Two small solenoid valves stand side by side in an air regulator, and this part closes the lower end of their shared magnetic circuit while it shuts a sealing ring into the valve base round each guide tube. The tubes are 7 mm across, at 7.5 mm left and right of the centre, with 5.9 mm plungers inside; the ring recesses below are 9.4 mm wide. A steel yoke 26 mm wide stands on it with feet that reach 17.5 mm to front and rear, and M3 screws pass at 8 mm left and right and 13.5 mm front and rear, with 2.9 mm screws at 13.5 mm on the centre line. Board posts leave 28 mm of width; 10,000 a year, in a dry housing.

The magnetic circuit wants soft steel, and the shape is flat with round holes, so it is pierced and blanked from DC01 sheet and zinc plated.

Thickness follows from the flux, which crosses from the hole's edge into the plunger. At 2 mm that edge has π × 7.2 × 2 = 45 mm², against 27 mm² in the plunger's full section, so the plate isn't the bottleneck.

The tube holes are 7.2 mm, which leaves 0.1 mm all round. A wider hole would add air gap and cost pull. They are also narrower than the ring recesses, so the plate holds the sealing rings down.

The outline is 27.2 × 35 mm. It passes between the posts with 0.4 mm on each side and supports the yoke's feet over nearly their whole area. Six 3.4 mm holes clear both kinds of screw.

CAD program (OpenSCAD, mm):

```openscad
// Pole plate.

$fn = 96;

M3_CLEAR = 3.4;
BASE_PITCH = [16, 27];
VALVE_PITCH = 15;
POLE = [27.2, 35];
POLE_T = 2;
POLE_R = 2;
POLE_HOLE = 7.2;
SIDES = [-1, 1];

function corners(dx, dy) = [for (i = SIDES, j = SIDES) [i * dx / 2, j * dy / 2]];

BASE_SCREWS = corners(BASE_PITCH[0], BASE_PITCH[1]);
UNIT_SCREWS = [for (s = SIDES) [0, s * BASE_PITCH[1] / 2]];
VALVES = [for (s = SIDES) [s * VALVE_PITCH / 2, 0]];  // fill, vent

module rounded_rectangle(size, r) {
    offset(r = r)
        square([size[0] - 2 * r, size[1] - 2 * r], center = true);
}

module holes(d, points) {
    for (p = points)
        translate(p)
            circle(d = d);
}

module plate() {
    linear_extrude(height = POLE_T)
        difference() {
            rounded_rectangle(POLE, POLE_R);
            holes(POLE_HOLE, VALVES);
            holes(M3_CLEAR, concat(BASE_SCREWS, UNIT_SCREWS));
        }
}

plate();
```
